An 8 mm plunger carries a welding needle and slides 4 mm up and down in a window cut into an aluminium block. This part sits on the plunger, rests on the window's floor when the needle is free, and takes the push of a coil spring, 11 mm across, of up to 43 N on its top. It must keep the plunger from turning by more than 1 degree either way. The window's flat back wall is 18 mm behind the plunger's axis and a cover is 12.5 mm ahead of it. The plunger has a flat on its front, 0.4 mm deep and 5 mm long, centred 5 mm above the floor. A 3 mm pin, upright and 14.5 mm behind the axis, must rise with the plunger into a switch. Each machine has two, so 400 a year.

The back wall is already there and flat, so I use it as the guide instead of adding a key. The collar is a block 22 mm wide whose tail reaches 17.9 mm behind the axis, 0.1 mm short of the wall. The bore has 0.03 mm of play, and the set screw draws the collar forward by half of it, so the gap is really 0.115 mm. When the plunger tries to turn, a corner of the tail touches after 0.115 / 11 rad, or about 0.6 degrees.

The width is there to hold the limit in production. A collar 14 mm wide would reach 1 degree at a gap of 0.12 mm, which leaves under 0.01 mm for errors in milling the wall and the tail. I hold the tail's end to 0.02 mm either way from the bore, and ask the block's designer to hold the wall to 0.02 mm either way from the plunger's axis. That makes the gap 0.155 mm at most. The plunger's bushing has 0.03 mm of play in the block too, and by tilting in it can bring the collar up to 0.025 mm further forward. At 0.18 mm the corner touches after 0.18 / 11 rad, or about 0.95 degrees; a collar 20 mm wide would just pass 1 degree. There is room for 22 mm: 10 mm stay free between the two collars, and 2 mm to the cover's side.

The same tail carries the switch pin, pressed into a reamed hole. The spring seats on the 22 mm wide top around the plunger and clears the pin.

At 10 mm high, the collar puts an M4 set screw at mid-height, level with the plunger's flat. The front reaches 11 mm ahead of the axis, which gives the screw 7 mm of thread and stays behind the cover. The screw in its flat fixes the collar both ways.

C360 brass slides well enough on the aluminium wall, which it only touches lightly. The shape is a plain block, milled from bar, with a reamed bore.

The part in CadQuery (millimetres):

```python
"""Plunger collar. Its tail slides on the window's back wall, so the plunger can't turn."""

import cadquery as cq

LEAD_IN, SLIP, PRESS = 0.5, 0.03, 0.03  # chamfer of a seat, play of a slip fit, grip of a press fit

PLUNGER_D = 8
COLLAR_W, COLLAR_H, COLLAR_FRONT, COLLAR_BACK, FLAG_Y = 22, 10, -11, 17.9, 14.5  # the tail's end is held to 0.02 either way from the bore
COLLAR_GRUB = 4
GRUB_DEPTH = -COLLAR_FRONT - PLUNGER_D / 2 + 1
BORE_D = PLUNGER_D + SLIP
FLAG_D = 3 - PRESS

result = (
    cq.Workplane("XY", origin=(0, COLLAR_FRONT, 0))
    .box(COLLAR_W, COLLAR_BACK - COLLAR_FRONT, COLLAR_H, centered=(True, False, False))
    # reamed holes for the plunger and the flag
    .faces(">Z")
    .workplane(origin=(0, 0, COLLAR_H))
    .cskHole(BORE_D, BORE_D + 2 * LEAD_IN, 90)
    .faces(">Z")
    .workplane(origin=(0, FLAG_Y, COLLAR_H))
    .cskHole(FLAG_D, FLAG_D + 2 * LEAD_IN, 90)
    # grub screw, from the front into the bore
    .faces("<Y")
    .workplane(origin=(0, COLLAR_FRONT, COLLAR_H / 2))
    .hole(COLLAR_GRUB, GRUB_DEPTH)
)
```
